A strainer element is drawn out of its shell lengthwise for cleaning, and its inner end must seal blind when it goes back. Take the floor of the shell's socket as zero: the socket is 81 mm across and straight for 11.5 mm, then opens to 84.3 mm at its end, 16 mm from the floor. Round it the shell's bore is 108.3 mm. The element's perforated core is 316 tube, 76 mm inside and 80 outside, permanently joined to this part, and the element has 2 mm of end play. Coolant leaves through the part into a bore of up to 70.1 mm. Dirt that drops off the mesh, outside the core, should come out with the element. Service is 25% glycol at up to 66 °C; three per manifold make 1200 a year. Two of the three shells lie level, with a 70.1 mm inlet in their floor, its centre 62 mm from the end where the element comes out. The third leans 40° from upright, with its socket at the bottom.

The ring travels with the element, so it can be checked and changed on the bench. The nose is 80.8 mm across with a groove 3.4 mm wide and 2.2 mm below the socket's wall. A 76 × 2.5 O-ring sits in it, stretched 1% and squeezed 12%. With all the end play on one side, the groove still ends 9.2 mm from the floor, on the straight bore.

From 17 mm the part widens into a cup 106 mm across, 1.15 mm clear of the shell all round. The cup steers the nose into the socket's mouth, and in the leaning shell its 6 mm deep trough lifts out the dirt that drops into it. But most of what falls off the mesh's underside lands on the shell's lower wall and slides down it, and whatever is finer than the 1.15 mm gap can slip past the cup and stay round the socket, so there the need is missed in part. In the two level shells it is missed altogether: the trough stands on edge, and its rim only rakes the dirt along the floor until most of it falls into the inlet. The inlet lies upstream of the mesh, which stops that dirt again, so the part can stay as it is, but at each cleaning all three shells, and the inlets of the level ones, must be sucked out with a wet vacuum cleaner before the element goes back. Starting at 17 mm, the cup never touches the 16 mm socket.

The core stands in a shallow seat in the cup's floor and is welded there. The bore is the full 70.1 mm, which leaves 3.25 mm of wall under the ring. The part is turned from 316, so no seal runs on rolled sheet.

The part in CadQuery (millimetres):

```python
"""Core nose."""

import cadquery as cq

T76 = (76.1, 3)  # od, wall
CORE_ID = 76
CORE_T = 2
SOCKET_D = 81
SOCKET_L = 16
RING_AT = 5.5
RING_W = 3.4
GLAND = 2.2
NOSE_SEAT, NOSE_L, CUP_R, CUP_DEPTH = 21, 30, 53, 6


def bore(t):
    """Inside radius of a tube."""
    od, wall = t
    return od / 2 - wall


def turned(profile):
    """An (r, z) profile revolved."""
    return cq.Workplane("XZ").polyline(profile).close().revolve(360, (0, 0), (0, 1))


def core_nose_profile():
    """It carries the element's one ring out with it. Its cup rides in the shell, steers the nose into the socket and, in the leaning shell, lifts out the dirt that drops into it."""
    r, root, seat, floor = SOCKET_D / 2 - 0.1, SOCKET_D / 2 - GLAND, CORE_ID / 2 + CORE_T + 0.3, NOSE_L - CUP_DEPTH
    low, high, front = RING_AT - RING_W / 2, RING_AT + RING_W / 2, SOCKET_L + 1
    return [(r - 1.5, 0), (r, 2.5), (r, low), (root, low), (root, high), (r, high), (r, front), (CUP_R - 3, front), (CUP_R, front + 3),
            (CUP_R, NOSE_L - 2), (CUP_R - 1, NOSE_L), (CUP_R - 2, NOSE_L), (CUP_R - 2, floor), (seat, floor), (seat, NOSE_SEAT), (bore(T76), NOSE_SEAT), (bore(T76), 0)]


result = turned(core_nose_profile())
```
